This lid closes the filter hatch of a pool robot and keeps the basket down on its soft seal. Measure from the hinge axis, which lies 2.4 mm above the deck. Two ears, 4 wide, stand 70 each side of the middle, with round seats of 4.8 that are open toward the deck; they belong to a rim that is fixed over the hinge once the lid lies in place. The hatch is 222 wide and runs from 5 to 129 behind the axis. The basket's rim lies 1 below the deck; its front wall lies 6 to 8 and its rear wall 126 to 128 behind the axis. At the rear the deck has a slot 18 wide, which at its foot runs from 136.5 to 141 behind the axis; its rear edge ends 13.7 below the deck and can be hooked from below. A pull tab with two 3 mm pegs, 36 apart and 132 behind the axis, will be glued on top. The lid must open at a pull of about 30 N and swing 135°. Stay within 240 wide. Pool water, sun, daily use; 20,000 a year.

The lid has to be stiff as a plate and springy at its catch, so I mould it in polycarbonate, 2.6 thick and 232 wide. Four ribs, 3 deep, stiffen it from front to rear. A 4.4 rod moulded along the front edge turns in the ears, and two notches give the ears room.

The catch is a tongue 16 wide and about 1.7 thick. To pass the slot's edge it bends about 1.1 over 14 of length: 1.5 x 1.7 x 1.1 / 14² = 1.4% strain, which polycarbonate takes repeatedly. Its barb is a 45° ramp, so a pull frees it without a lever; the 30 N is to be tested.

Three pads, 1 deep, reach down to the basket's rim. Two lie near the ears and one near the catch, so the seal's push goes into the supports and hardly bends the plate. One peg of the tab gets a round hole and the other a slot, which takes up moulding spread.

CAD program (build123d, mm):

```python
"""Filter lid, as it lies shut: x across, y rearward, z up from the deck's surface. The hinge axis lies at y 185, z 2.4."""

import math
from build123d import *

DRAFT, FINE_DRAFT, SHUT_OFF = 1, 0.6, 3  # the last where one half of the mould shuts on the other
SKIN = 2.6
SIDES = (1, -1)  # left, right
DECK_TILT = 6
HINGE_Y = 185
HINGE_Z = 2.4
HINGE_D = 4.4
HINGE_X = 70
EAR_W = 4
LID_PAD_X = 58
LID_HALF = 116
LID_REAR = 324
TAB_PEG_X = 18
TAB_PEG_D = 3
CATCH_W = 16
CATCH_T = 1.6
CATCH_L = 14
CATCH_BARB = 1.4
BASKET_Y = 250.5
BASKET_L = 117
BASKET_SINK = 1
FOOT = (Align.CENTER, Align.CENTER, Align.MIN)
CUT = Mode.SUBTRACT


def lean(height, draft=DRAFT):
    return height * math.tan(math.radians(draft))


def up(z, spots=((0, 0),)):
    return [Pos(x, y, z) for x, y in spots]


def down(z, spots=((0, 0),)):
    return [Pos(x, y, z) * Rot(180, 0, 0) for x, y in spots]


def posts(places, d, height, draft=DRAFT, mode=Mode.ADD):
    """Round posts or pockets, d across at each place and narrowing along its Z."""
    with Locations(*places):
        if draft:
            Cone(d / 2, d / 2 - lean(height, draft), height, align=FOOT, mode=mode)
        else:
            Cylinder(d / 2, height, align=FOOT, mode=mode)


def holes(places, d, depth):
    posts(places, d, depth, 0, CUT)


def pads(places, width, length, height, r=0, draft=DRAFT, mode=Mode.ADD):
    """Rectangular pads, ribs or pockets with corners of radius r, narrowing along each place's Z."""
    ends = []
    for z, less in ((0, 0), (height, lean(height, draft))):
        with BuildSketch(Plane.XY.offset(z)) as end:
            RectangleRounded(width - 2 * less, length - 2 * less, max(r - less, 0.3)) if r else Rectangle(width - 2 * less, length - 2 * less)
        ends.append(end.sketch)
    pad = loft(ends, ruled=True, mode=Mode.PRIVATE)
    with Locations(*places):
        add(pad, mode=mode)


def clips(places, profile, width, root=0, draft=FINE_DRAFT, mode=Mode.ADD):
    """Sprung clips: a profile of (x, z) points at each place, with sides that narrow away from the level of the root."""
    with BuildPart() as sides:
        pads(up(root) + down(root), 800, width, 20, 0, draft)
    with BuildPart() as clip:
        with BuildSketch(Plane.XZ):
            Polygon(*profile, align=None)
        extrude(amount=width, both=True)
        add(sides.part, mode=Mode.INTERSECT)
    with Locations(*places):
        add(clip.part, mode=mode)


def outline(half, plane, inset=0):
    """A symmetric outline through corners (x, y, reach), each blended over its reach, and set in by inset."""
    corners = half + [(-x, y, reach) for x, y, reach in half[::-1] if x]
    blends = []
    for before, (x, y, reach), after in zip(corners[-1:] + corners, corners, corners[1:] + corners):
        a, b = Vector(x - before[0], y - before[1]).normalized(), Vector(after[0] - x, after[1] - y).normalized()
        corner = Vector(x, y) + Vector(-a.Y - b.Y, a.X + b.X) * (inset / (1 + a.dot(b)))
        reach = max(reach - inset * a.cross(b).Z / (1 + a.dot(b)), 0.8)
        blends.append((corner - a * reach, corner, corner + b * reach))
    with BuildSketch(plane) as shape:
        with BuildLine():
            for blend, following in zip(blends, blends[1:] + blends):
                Bezier(*blend)
                Line(blend[-1], following[0])
        make_face()
    return shape.sketch


def tab_pegs():
    return [(s * TAB_PEG_X, LID_REAR - 7) for s in SIDES]


middle, length = (HINGE_Y + LID_REAR) / 2, LID_REAR - HINGE_Y
front, rear = ((BASKET_Y + way * BASKET_L / 2) / math.cos(math.radians(DECK_TILT)) for way in (-1, 1))
with BuildPart() as lid:
    loft([outline([(LID_HALF, HINGE_Y, 2.5), (LID_HALF, LID_REAR, 16)], Plane.XY.offset(z), inset) for z, inset in ((0, 0), (1.2, 0.03), (SKIN, 1.2))], ruled=True)
    pads(up(0, [(s * HINGE_X, HINGE_Y) for s in SIDES]), EAR_W + 1, 19, SKIN, 0, 0, CUT)
    with Locations((0, HINGE_Y, HINGE_Z)):  # hinge rod
        Cylinder(HINGE_D / 2, 2 * LID_HALF - 8, rotation=(0, 90, 0))
    pads(down(0, [(x, middle - 2) for x in (-84, -28, 28, 84)]), 1.5, length - 34, 3)
    catch = [(-3, SKIN), (-3, 0), (-0.3, 0), (0, -CATCH_L - 4.2), (CATCH_T - 0.2, -CATCH_L - 4.2), (CATCH_T + CATCH_BARB, -CATCH_L - CATCH_BARB - 0.2),
             (CATCH_T + CATCH_BARB, 0.2 - CATCH_L - CATCH_BARB), (CATCH_T, 0.2 - CATCH_L), (CATCH_T - 0.2, SKIN)]
    clips([Pos(0, LID_REAR) * Rot(0, 0, 90)], catch, CATCH_W, 0, SHUT_OFF)  # its ramp should let go at a pull of about 30 N
    pads(down(0, [(s * LID_PAD_X, front) for s in SIDES] + [(0, rear)]), 16, 4.2, BASKET_SINK)  # beside ears and catch, they hold the basket down on its seal
    holes(up(0, tab_pegs()[:1]), TAB_PEG_D + 0.1, SKIN)  # a hole places the tab and a slot lines it up
    with BuildSketch():
        with Locations(tab_pegs()[1]):
            SlotOverall(TAB_PEG_D + 1, TAB_PEG_D + 0.1)
    extrude(amount=SKIN, mode=CUT)

result = lid.part
```
